At each end of a stainless tube, 76.2 mm outside with a 1.2 mm wall, a lamp tower needs an end piece by which a milled aluminium head is screwed on, flush with the tube's end. Measured from the tube's axis, the head offers M5 screws at five of six equal places on a 61 mm circle, a signal conduit 8 mm across passes at the sixth, and lamp wires run through the middle in a soft disc 49.6 mm across, which lies against this piece and has to be held by its rim. A push at the tower's top bends the lower joint with 27 N m, the outside is wiped with disinfectant, and 40 are needed a year.

The piece is welded into the tube, so it is the same 304 stainless. A flat ring does everything asked, and laser cutting makes it from 6.35 mm plate without turning.

Its outside is 73.4 mm, 0.2 mm clear of the tube's bore all round, so it drops in and is welded at the edge and dressed flush. The 46 mm opening lets the wires through and overlaps the soft disc's rim by 1.8 mm, which clamps it.

Five holes are tapped M5. If only the two screws furthest from the tube's pressed edge held, 27 N m over 53 mm would put about 250 N on each, which 6 mm of thread carries easily. The sixth place has an 8.3 mm hole for the conduit.

Welding pulls a ring out of place, so the holes are drilled and tapped only afterwards. That keeps those at the tube's two ends in line, and with them the lamps.

CAD program (FreeCAD, mm):

```python
"""Column flange."""

from math import cos, radians, sin

import FreeCAD as App
import Part
from FreeCAD import Vector

LAMPS = 6
COLUMN_D = 76.2
COLUMN_WALL = 1.2
FLANGE_T = 6.35
FLANGE_PCD = 61
FLANGE_BORE = 46
CONDUIT_D = 8
CONDUIT_PLAY = 0.3
BETWEEN = 180 / LAMPS


def polar(r, angle):
    return r * cos(radians(angle)), r * sin(radians(angle))


def circle_of(pcd, count, start=0):
    return [polar(pcd / 2, start + k * 360 / count) for k in range(count)]


FLANGE_SCREWS = circle_of(FLANGE_PCD, LAMPS, BETWEEN)
SIGNAL_AT = FLANGE_SCREWS.pop(4)  # the signal lead runs through the column here, apart from the lamps' wires

ring = Part.makeCylinder(COLUMN_D / 2 - COLUMN_WALL - 0.2, FLANGE_T)
holes = [Part.makeCylinder(FLANGE_BORE / 2, FLANGE_T)]
for x, y in FLANGE_SCREWS:
    holes.append(Part.makeCylinder(5 / 2, FLANGE_T, Vector(x, y, 0)))
holes.append(Part.makeCylinder((CONDUIT_D + CONDUIT_PLAY) / 2, FLANGE_T, Vector(*SIGNAL_AT, 0)))

result = ring.cut(holes)
Part.show(result)
```
